Design the graduated piece behind a microscope's right fine-focus knob. One turn moves the stage 0.2 mm, and users want to read 0.002 mm from a seat in front of the instrument, while the knob's axis points sideways.

Zero is the outer face of the small gear on the fine shaft, which the piece rests against. The shaft is 2.96 mm across and ends at 26.5 mm. The coarse knob's rim, 57.5 mm across, ends 0.5 mm before zero.

The plastic fine knob seats at 9.5 mm, where it is 34 mm across. Its cavity tapers from 27.1 mm at the mouth to 26.6 mm at its floor, at 31.5 mm. It has a radial 3.1 mm hole at 23.5 mm. The piece must carry that knob and drive the shaft. Turning takes about 10 N mm. It is touched daily and wiped with ethanol; make 4,000 yearly.

A reading of 0.002 mm from 0.2 mm a turn means 100 marks. On a 54 mm rim they lie 54π / 100 = 1.7 mm apart, which the eye separates easily, and the rim still stays inside the coarse knob's outline.

The marks are cut on a cone that falls from 54 to 35 mm across over 7.5 mm, so they face partly outwards and partly up towards the user. Every fifth mark is longer.

Beyond the cone, a 26.6 mm stub fills the knob's cavity for gluing and stops 4 mm short of its floor. A radial M3 thread under the knob's hole takes a set screw down to the shaft, so one screw fixes dial and knob together.

I turn it in one piece from 6061 bar, so scale and bore share an axis. The marks are engraved before anodising, which then protects them too. But it also turns them as black as the cone around them, and left so, the scale could hardly be read from the seat. After anodising, I therefore have the grooves, 0.3 mm wide and 0.15 mm deep, filled with white two-part epoxy ink, which withstands the ethanol once cured. The cone is wiped clean before the ink sets, so that only the marks stay white. This adds a step by hand to each dial.

CAD program (CadQuery, mm):

```python
"""Fine dial. Z runs outwards along the knob's axis; the brief's zero, the gear's outer face, lies at z = 60.5."""

from math import hypot
import cadquery as cq

TICK = 0.15  # depth of engraved ticks; the painted dot beside the dial, which the scale is read against, is not part of this piece
PITCH = {2: 0.4, 2.5: 0.45, 3: 0.5, 4: 0.7, 5: 0.8}

DIAL_AT = 60.5
FINE_AT = 70
DIAL_D = 54
FINE_D = 34
DIAL_TICKS = 100
DIAL_RIM = DIAL_AT + 2
DIAL_SLOPE = 2 * (FINE_AT - DIAL_RIM) / (DIAL_D - FINE_D - 1)


def turned(*outline):
    """Revolves an outline of (diameter, z) about Z."""
    return (
        cq.Workplane("XZ")
        .polyline([(d / 2, z) for d, z in outline])
        .close()
        .revolve(360, (0, 0, 0), (0, 1, 0))
    )


def tapped(size, depth, at):
    """Cutter for a tapped hole that runs from a point towards -Y."""
    d = size - PITCH[size]
    drilled = depth + 3 * PITCH[size]
    return (
        cq.Workplane("XY", origin=at)
        .polyline([
            (0, 1),
            (size / 2, 1),
            (size / 2, -depth),
            (d / 2, -depth),
            (d / 2, -drilled),
            (0, -drilled - 0.3 * d),
        ])
        .close()
        .revolve(360, (0, 0, 0), (0, 1, 0))
    )


def make_fine_hub():
    hub = turned((3, DIAL_AT), (DIAL_D, DIAL_AT), (DIAL_D, DIAL_RIM), (FINE_D + 1, FINE_AT), (26.6, FINE_AT), (26.6, 88), (3, 88))
    return hub.cut(tapped(3, 13, (0, 13.3, 84)))


def tick(length):
    """V groove down the cone, above the X axis."""
    r = DIAL_D / 2 - length
    on = cq.Plane(
        origin=(r, 0, DIAL_RIM + length * DIAL_SLOPE),
        xDir=(DIAL_SLOPE, 0, 1),
        normal=(1, 0, -DIAL_SLOPE),
    )
    return (
        cq.Workplane(on)
        .polyline([(-TICK, 0), (TICK, 2 * TICK), (TICK, -2 * TICK)])
        .close()
        .extrude((length + 0.3) * hypot(1, DIAL_SLOPE))
    )


def dial_scale():
    """Ticks of 0.002 mm on the cone, filled with white epoxy ink after anodising."""
    long, short = tick(4), tick(2.5)
    return cq.Compound.makeCompound([
        (long if k % 5 == 0 else short).rotate((0, 0, 0), (0, 0, 1), 360 * k / DIAL_TICKS).val()
        for k in range(DIAL_TICKS)
    ])


result = make_fine_hub().cut(cq.Workplane(obj=dial_scale()))
```
